Starchy water drips on to a round metal plate that roofs the drives of a food machine, and this piece makes a shallow tray of that plate. All positions are from the plate's centre. The plate is 346 mm across, with its top flat out to a radius of 166 mm; the tub's wall round it has a radius of 174.75 mm. On one side a gear case shows a flat face 134 mm from the centre; over a width of 116 mm the plate is cut away for it, up to 131 mm from the centre. Three drain spigots, 9 mm across, sit at a radius of 155 mm. A bearing flange, about 42 × 23 mm and 5 mm high, is screwed down at (-115, -105), its length turned 20° clockwise from the X axis. The piece must close the gaps at wall and gear case, bear warmth and washing water, and let the plate be lowered into the tub. 200 a year.

Only a soft material can bridge a gap of 1.75 mm at the wall and 3 mm at the gear case and still slide down the wall, so I take silicone. A flat ring can be laser-cut from 4 mm sheet, without a rubber mould; that thickness is also the height of the tray's rim.

Its outside radius is 175.65 mm, 0.9 mm more than the wall's. Across the gear case it is cut straight at 134.9 mm, which gives the same 0.9 mm of squeeze against the flat face. Its inner edge is straight there too, at 127 mm, which leaves 4 mm on the plate.

The inside radius is 162 mm. That leaves a 4 mm land on the flat of the plate for adhesive, and keeps the drain spigots, which reach 159.5 mm, inside the tray. A notch follows the bearing flange with 0.2 mm to spare. About 7 mm of rubber remains outside it, so the rim runs on unbroken past the flange. But it has no land there: the notch reaches a radius of 168.7 mm, 2.7 mm beyond the flat, so for about 25 mm the rubber hangs over the plate's falling edge, and with adhesive on the flat alone water would get under it to the drives. On this stretch, once the flange is screwed down, I therefore fill the 0.2 mm slit along it and the space under the rubber with food-grade silicone sealant, out to a radius of 171 mm, where the space is 2 mm deep. Beyond that the rim stays free to bend at the wall. The sealant must cure before the plate goes into the tub, or the bending rubber would pull it open.

CAD program (FreeCAD, mm):

```python
"""Tray seal."""

import math

import FreeCAD as App
import Part
from FreeCAD import Vector

tub_z, rim_z, tub_low_r, tub_top_r = 44, 364, 191, 199.5
skin = 2
tub_wall = 18
plate_t = 3
drive_space = 56
bottom_z = tub_z + 2 * skin
floor_z = bottom_z + plate_t
under_z = floor_z + drive_space
middle_z = under_z + plate_t
tray_seal_r, tray_seal_t, tray_seal_x, tray_squeeze = 162, 4, 127, 0.9  # the rim that makes a drip tray of the middle plate
lift_x = -115
case_x = 134
sensor_y = -105
sensor_turn = -20


def tub_r(z, inset=0):
    """Radius at height z, inset from the outside of the tub."""
    return tub_low_r + (tub_top_r - tub_low_r) * (z - tub_z) / (rim_z - tub_z) - inset


def rounded_face(points):
    """A face from corners (x, y, radius)."""
    arcs = []
    for i, (x, y, r) in enumerate(points):
        corner = Vector(x, y, 0)
        back = (Vector(*points[i - 1][:2], 0) - corner).normalize()
        ahead = (Vector(*points[(i + 1) % len(points)][:2], 0) - corner).normalize()
        half = back.getAngle(ahead) / 2
        reach = r / math.tan(half)
        middle = corner + (back + ahead).normalize() * (r / math.sin(half) - r)
        arcs.append((corner + back * reach, middle, corner + ahead * reach))
    edges = []
    for i, arc in enumerate(arcs):
        edges.append(Part.LineSegment(arcs[i - 1][2], arc[0]).toShape())
        edges.append(Part.Arc(*arc).toShape())
    return Part.Face(Part.Wire(edges))


def upright(at, z, turn=0):
    return App.Placement(Vector(*at, z), App.Rotation(Vector(0, 0, 1), turn))


def cut_round(r, x, t):
    """A round plate, cut off straight at x."""
    plate = Part.makeCylinder(r, t).cut(Part.makeBox(r, 2 * r, t, Vector(x, -r, 0)))
    corners = [
        e for e in plate.Edges
        if abs(e.CenterOfMass.x - x) < 0.01 and abs(e.CenterOfMass.z - t / 2) < 0.01
    ]
    return plate.makeFillet(3, corners)


def sensor_flange_face():
    return rounded_face([(27, 0, 4.2), (0, 12.5, 11.2), (-27, 0, 4.2), (0, -12.5, 11.2)])


seal = cut_round(tub_r(middle_z, tub_wall) + tray_squeeze, case_x + tray_squeeze, tray_seal_t)
seal = seal.cut(cut_round(tray_seal_r, tray_seal_x, tray_seal_t))
flange = sensor_flange_face().makeOffset2D(0.2).extrude(Vector(0, 0, tray_seal_t))
flange = flange.transformed(upright((lift_x, sensor_y), 0, sensor_turn).toMatrix())
seal = seal.cut(flange)  # no land outside it: sealant fills the slit and the space under the rubber

result = seal
Part.show(result)
```
